- Upright at the front of a bench-top welding gantry. Two of them carry a cross-beam and the front of an equipment rack.
- Datum: the lower end, standing on a flat board.
- The underside of the 40 mm wide beam rests on the upper end, at 392 mm.
- Brackets with M8 holes join it to its neighbours: the board on the outer face, bolt at 23 mm; a 40 mm rack rail on the rear face, bolt at 169 mm; the beam on the inner face, bolt at 369 mm.
- The rail's height is adjusted during assembly.
- Loads: 150 N down from the rack. A jammed head, set close to this post, adds 140 N up and a 17.5 N m tilting moment at the upper end.
- Dry indoor workshop; the surface is touched and wiped.
- 400 a year.

Three faces need M8 fixings at different heights, one of them adjustable. A 40 x 40 mm extruded profile with a T-slot in each face provides all of them without a drilled hole, so the post is only a square saw cut at 392 mm, then anodised. A steel tube would need drilling, threaded inserts and slotted holes.

The slots open 8.2 mm wide between 4.3 mm thick lips and take standard M8 slot nuts. The section has about 820 mm² of metal and a section modulus near 6,000 mm³. The 17.5 N m moment gives 3 MPa and the rack load 0.2 MPa, so strength does not decide the size. Matching the 40 mm beam and rail does, since the faces then line up for the brackets.

Both ends must be cut square: the beam rests directly on one and the other stands on the board. The 6.8 mm core hole stays untapped.

The part in CadQuery (millimetres):

```python
"""Post."""

import cadquery as cq

PROFILE, PROFILE_R, CORE_D = 40, 1.5, 6.8
HALF = PROFILE / 2
SLOT, LIP, SLOT_ROOM, SLOT_KNEE, SLOT_DEPTH, SLOT_FLOOR = 8.2, 4.3, 19.6, 7.4, 11.6, 11.2
VOID, VOID_AT = 5, 15
POST_L = 392

flank = [
    (HALF, SLOT / 2),
    (HALF - LIP, SLOT / 2),
    (HALF - LIP, SLOT_ROOM / 2),
    (HALF - SLOT_KNEE, SLOT_ROOM / 2),
    (HALF - SLOT_DEPTH, SLOT_FLOOR / 2),
]
slot = (
    cq.Workplane("XY")
    .polyline([(x, -y) for x, y in flank] + flank[::-1])
    .close()
    .extrude(POST_L)
)

piece = cq.Workplane("XY").rect(PROFILE, PROFILE).extrude(POST_L).edges("|Z").fillet(PROFILE_R)
for i in range(4):
    piece = piece.cut(slot.rotate((0, 0, 0), (0, 0, 1), 90 * i))

core = cq.Workplane("XY").circle(CORE_D / 2).extrude(POST_L)
voids = cq.Workplane("XY").rarray(2 * VOID_AT, 2 * VOID_AT, 2, 2).rect(VOID, VOID).extrude(POST_L)

result = piece.cut(core).cut(voids)
```
